Under a bait-carrying drone, a 2 mm cord sling holds the load. One end drops away at release; the other stays tied to this part.

It mounts under the hull's flat floor on two M3 screws, 14 mm apart along the craft. Take the point midway between them as datum. The cord's end must sit 30 mm below it and 9.5 mm toward the craft's middle, so that the cord clears the battery hatch. The side wall of the belly stands 14.5 mm toward the middle at floor level, and leans away by 3° going down.

The worst load is 39 N straight down. In flight the cord also pulls inward, up to about 30° from upright. Salt water and sand; the knot must not chafe. We build 300 a year.

The load hangs 9.5 mm to one side of the screws, so the part is a bracket in bending: 39 x 9.5 = 370 N mm at its root. A web 12 mm wide and 5 mm thick there sees 370/(5 x 12²/6) = 3.1 MPa, plus 39/60 = 0.65 MPa of direct pull. That is low for printed PA12, which also needs no tool and does not rust. It is dyed black.

The web slants from the floor straight to the cord's place and ends in a round eye of 12 mm. The bore is 4.5 mm, for a 2 mm cord and its knot, with both edges rounded by 1 mm against chafing. The cord also crosses the eye's outer edges on its way down, and would chafe on them if they were square, so they are rounded by 1 mm too, round the eye's lower half. The cord leaves between straight down and 30° inward, and the rounding runs on for at least 70° to either side of that; the web's edges above it stay square.

The eye's edge lies about 0.6 mm from the belly's wall. When the cord pulls inward, the eye can lean on that wall instead of bending further.

The foot is a rounded plate, 26 x 12 x 2.5 mm, with 3.4 mm holes on either side of the web, where a driver reaches both screws from below. It is stressed more than the web. It reaches only 6 mm past the screws on the side away from the load, so the floor pushes back there with 370/6 = 62 N, and the screws carry 39 + 62 = 101 N, about 50 N each. With 4.5 mm from screw to web, the foot sees 50 x 4.5/(12 x 2.5²/6) = 18 MPa, under half of the 45 MPa or so that printed PA12 bears.

The part in FreeCAD (millimetres):

```python
"""Sling eye. Holds the sling's fast end low, so that the cord hangs clear of the hatch; when the cord pulls inward, it can lean on the belly's wall."""

import math
import FreeCAD as App
import Part
from FreeCAD import Vector

FLOOR_Z = 67
MOUNT_T = 2.5
MOUNT_PITCH = 14
EYE_X, EYE_AT, EYE_R, EYE_BORE, EYE_T = -53.5, (-44, 37), 6, 4.5, 5
CLEAR_M3 = 3.4


def polar(r, angle, at=(0, 0)):
    return at[0] + r * math.cos(math.radians(angle)), at[1] + r * math.sin(math.radians(angle))


def at_side(p):
    return Vector(p[0], -EYE_T / 2, p[1])


eye = (EYE_AT[0] - EYE_X, EYE_AT[1] - FLOOR_Z)
sides = [polar(EYE_R, angle, eye) for angle in (200, 20)]  # where the web meets the eye's lower half

# that lower half, which the cord crosses; its edges are rounded before it joins the web
arc = Part.Arc(at_side(sides[0]), at_side(polar(EYE_R, 290, eye)), at_side(sides[1])).toShape()
chord = Part.LineSegment(at_side(sides[1]), at_side(sides[0])).toShape()
lip = Part.Face(Part.Wire([arc, chord])).extrude(Vector(0, EYE_T, 0))
lip = lip.makeFillet(1, [e for e in lip.Edges if isinstance(e.Curve, Part.Circle)])

w, h = 12 / 2, MOUNT_PITCH / 2
slot = Part.Wire([
    Part.LineSegment(Vector(w, -h, 0), Vector(w, h, 0)).toShape(),
    Part.Arc(Vector(w, h, 0), Vector(0, h + w, 0), Vector(-w, h, 0)).toShape(),
    Part.LineSegment(Vector(-w, h, 0), Vector(-w, -h, 0)).toShape(),
    Part.Arc(Vector(-w, -h, 0), Vector(0, -h - w, 0), Vector(w, -h, 0)).toShape(),
])
part = Part.Face(slot).extrude(Vector(0, 0, -MOUNT_T))
for y in (-h, h):
    part = part.cut(Part.makeCylinder(CLEAR_M3 / 2, MOUNT_T + 2, Vector(0, y, -MOUNT_T - 1)))

corners = [at_side(p) for p in ((-EYE_R, 0), *sides, (EYE_R, 0))]
web = Part.Face(Part.makePolygon(corners + corners[:1])).extrude(Vector(0, EYE_T, 0))
part = part.fuse(web).removeSplitter()
part = part.fuse(lip).removeSplitter()

part = part.cut(Part.makeCylinder(EYE_BORE / 2, 2 * EYE_T, Vector(eye[0], -EYE_T, eye[1]), Vector(0, 1, 0)))
part = part.makeFillet(1, [e for e in part.Edges if isinstance(e.Curve, Part.Circle) and abs(e.Curve.Radius - EYE_BORE / 2) < 0.01])

result = part
Part.show(result)
```
